- Carries a finger's push from a plastic button on a breaker's front to a latch paddle behind it, and keeps the button from falling out forward.
- Datum: the rear end of the button's boss, measured to the rear.
- Button: M5 thread in the boss, 13.5 mm deep, of which the first 1.5 mm are plain. The boss moves through a 10.4 mm hole in the front panel, whose back is level with the datum.
- A spring pushes the button forward with about 6 N.
- Paddle: its face stands 17.4 mm away, and tilts by up to 18° as it is pushed. The latch lets go once the tip has pushed it 6.2 mm. The paddle hangs in the breaker's folded frame, the panel on a sheet cover.
- Stroke 8 mm; about 15 N, and more from an impatient thumb.
- Fitted from behind with a spanner; 10,000 strokes.
- 2,400 a year.

Three jobs lie on one axis, so this is a bar-turned part. Hexagon bar of free-cutting steel, 14 mm across flats, brings the spanner's grip with it; the lathe does the rest, and zinc protects it.

The hexagon stays 4 mm thick. It tightens against the boss, and it is wider than the panel's 10.4 mm hole, so it stops the button against its spring. In front of it 12 mm of M5 thread enter the boss and stop 1.5 mm short of the end of its thread.

Behind, an 8 mm shank brings the tip to 16.5 mm, which leaves 0.9 mm before the paddle, so that the latch carries no load from a button at rest. Cover and frame can easily bring panel and paddle half a millimetre closer: with a gap of only 0.2 mm the tip would then hold the paddle 0.3 mm off its rest, while this one still has 0.4 mm to spare. The latch lets go after 7.1 of the 8 mm, and after 7.6 mm where panel and paddle stand half a millimetre further apart. The tip is rounded almost to a ball, so it rolls and slides on the tilting paddle and no edge digs in.

The part in build123d (millimetres):

```python
"""Pusher."""

import math
from build123d import *

FASCIA_WALL = 3
BUTTON_FLOOR_Y = -16
PUSHER_AF, PUSHER_HEX_T, PUSHER_THREAD = 14, 4, 12
CAMSHAFT = (58, 249)
LATCH_R = 71
LATCH_ANGLE = 130
PADDLE_T = 3
PADDLE_FLAT = 5
FRONT = Plane.XZ


def polar(radius, angle, centre=(0, 0)):
    return (centre[0] + radius * math.cos(math.radians(angle)), centre[1] + radius * math.sin(math.radians(angle)))


LATCH = polar(LATCH_R, LATCH_ANGLE, CAMSHAFT)
PADDLE_BACK_Y = LATCH[0] - PADDLE_FLAT


def outline(*corners):
    """A face from corners (u, v), or (u, v, radius) where they are rounded."""
    if sum(a[0] * b[1] - b[0] * a[1] for a, b in zip(corners, corners[1:] + corners[:1])) < 0:
        corners = corners[::-1]
    ends = []
    for before, corner, after in zip(corners[-1:] + corners[:-1], corners, corners[1:] + corners[:1]):
        tip, radius = Vector(corner[:2]), corner[2] if len(corner) > 2 else 0
        back, on = (Vector(before[:2]) - tip).normalized(), (Vector(after[:2]) - tip).normalized()
        half = math.radians(back.get_angle(on)) / 2
        middle = tip + (back + on).normalized() * (radius / math.sin(half) - radius) if radius else None
        ends.append((tip + back * (radius / math.tan(half)), middle, tip + on * (radius / math.tan(half))))
    edges = []
    for (start, middle, end), following in zip(ends, ends[1:] + ends[:1]):
        if middle is not None:
            edges.append(Edge.make_three_point_arc(start, middle, end))
        if (following[0] - end).length > 1e-6:
            edges.append(Edge.make_line(end, following[0]))
    return Face(Wire(edges))


def hexagon(flats):
    return outline(*[polar(flats / math.sqrt(3), 60 * k) for k in range(6)])


def half_section(*corners):
    """The half of a turned piece, as corners (radius, z)."""
    return FRONT * outline(*corners)


def pusher_profile(collar):
    long = PADDLE_BACK_Y - PADDLE_T - 0.9 - BUTTON_FLOOR_Y - FASCIA_WALL  # stops 0.9 short of the paddle, which cover and frame can bring 0.5 closer
    return half_section((0, -PUSHER_THREAD), (2.5, -PUSHER_THREAD), (2.5, 0), (collar / 2, 0), (collar / 2, PUSHER_HEX_T), (4, PUSHER_HEX_T), (4, long, 3.9), (0, long))  # M5


with BuildPart() as pusher:
    revolve(pusher_profile(PUSHER_AF - 1), Axis.Z)
    extrude(hexagon(PUSHER_AF), amount=PUSHER_HEX_T)

result = pusher.part
```
